- Top member of the wooden back frame of a folding table that hangs on a balcony railing. The table top hinges under its front edge.
- Datum: middle of the underside; x runs to the right, seen from the front.
- Posts 18 wide and 25 mm deep stand under it at x = 0 and ±291. Their tenons, centred in depth, are 12.8 x 11.8 and 13 mm long at x = ±289.5, and 15.8 x 11.8 and 23 mm long at x = 0.
- Two hinge leaves lie on the underside at x = ±173. Each has three 3.5 x 16 screws, 24 mm apart and 11.5 mm behind the front face.
- A steel plate on the back takes two such screws at x = -262, 10.5 and 25.5 mm up.
- Lifted past level, the top's corner must stop against the front face, 28 mm up.
- The centre post pulls 276 N down and 190 N forward, and must stay in if its glue fails.
- Rain and sun; 10,000 a year.

The rail is a beam on two end posts, loaded in the middle, and also the stop for the lifted top. I make it of oiled acacia, 600 x 25 x 35 mm, moulded with 2 mm rounded edges and ends.

The 25 mm depth matches the posts. The 35 mm height leaves about 5 mm of flat face above the point where the top's corner strikes. At the centre mortise, the downward pull gives 276 x 582 / 4 on about 3,100 mm³, or 13 MPa, and the forward pull adds 8 MPa. Acacia bears several times that.

The mortises are routed 1 mm deeper than the tenons, with 2.5 mm corner radii. The centre one is 24 mm deep and leaves 11 mm above it. A countersunk hole from behind, 10 mm above the underside, lets a screw lock the long tenon without relying on glue. The hinge and plate screws get 2.5 mm pilots, 15 mm deep, drilled in a jig.

The model, in CadQuery:

```python
"""Upper rail, modelled upside down about its middle: +z points down and +y to the front,
so `top` is the rail's underside and `front` its back."""

import cadquery as cq

STOCK = 18  # width of the posts
EDGE_R = 2
POST_TENON = (13, 13, 12)
CENTRE_TENON = (23, 16, 12)  # at the head of the centre post, which pulls down and forward
GLUE_ROOM = 1
TENON_R = 2.5  # corners of tenon and mortise
HAUNCH = 1.5  # a corner tenon stands back from the end of its rail
KNUCKLE_D = 6
HINGE_SCREW_OFF = 11.5
HINGE_SCREW_PITCH = 24
SCREW_HEAD_D = 7
MID_SCREW_L = 20
PILOT_D = 2.5
PILOT_DEPTH = 15
CLEARANCE_D = 3.8
PLATE_PITCH = 15
TOP_L = 600
TOP_W = 410
FRAME_T = 25
UPPER_RAIL_H = 35
HINGE_X = 173
POST_HEAD = TOP_W + KNUCKLE_D
POST_X = (TOP_L - STOCK) / 2
UPPER_RAIL_Z = POST_HEAD + UPPER_RAIL_H / 2
HINGE_SCREW_XS = [s * HINGE_X + i * HINGE_SCREW_PITCH for s in (-1, 1) for i in (-1, 0, 1)]
FRAME_PILOT_OFF = FRAME_T / 2 - HINGE_SCREW_OFF
TENON_SCREW_UP = 10  # a screw from behind locks the centre post's tenon in the upper rail
PLATE_X, PLATE_Z = -262, 419
PLATE_HOLES = [(i - 1.5) * PLATE_PITCH for i in range(4)]
PLATE_SCREW_ZS = [PLATE_Z + z for z in PLATE_HOLES[2:]]
UPPER_RAIL_MORTISES = [(POST_TENON, [(s * (POST_X - HAUNCH), 0) for s in (-1, 1)]), (CENTRE_TENON, [(0, 0)])]

top = cq.Workplane("XY", origin=(0, 0, UPPER_RAIL_H / 2))
front = cq.Workplane("XZ", origin=(0, -FRAME_T / 2, 0))


def mortises(rows, face):
    """The routed pockets of one face."""
    pockets = cq.Workplane("XY")
    for (length, width, thickness), points in rows:
        pockets = pockets.union(
            face.pushPoints(points)
            .rect(width, thickness)
            .extrude(-length - GLUE_ROOM)
            .edges("|Z")
            .fillet(TENON_R)
        )
    return pockets


rail = (
    cq.Workplane("XY")
    .box(TOP_L, FRAME_T, UPPER_RAIL_H)
    .edges()
    .fillet(EDGE_R)
    .cut(mortises(UPPER_RAIL_MORTISES, top))
)
rail = (
    rail.copyWorkplane(top)
    .pushPoints([(x, FRAME_PILOT_OFF) for x in HINGE_SCREW_XS])
    .hole(PILOT_D, PILOT_DEPTH)
)
rail = (
    rail.copyWorkplane(front)
    .pushPoints([(PLATE_X, UPPER_RAIL_Z - z) for z in PLATE_SCREW_ZS])
    .hole(PILOT_D, PILOT_DEPTH)
)
rail = (
    rail.copyWorkplane(front)
    .pushPoints([(0, UPPER_RAIL_H / 2 - TENON_SCREW_UP)])
    .cskHole(CLEARANCE_D, SCREW_HEAD_D, 90, MID_SCREW_L + 1)
)

result = rail
```
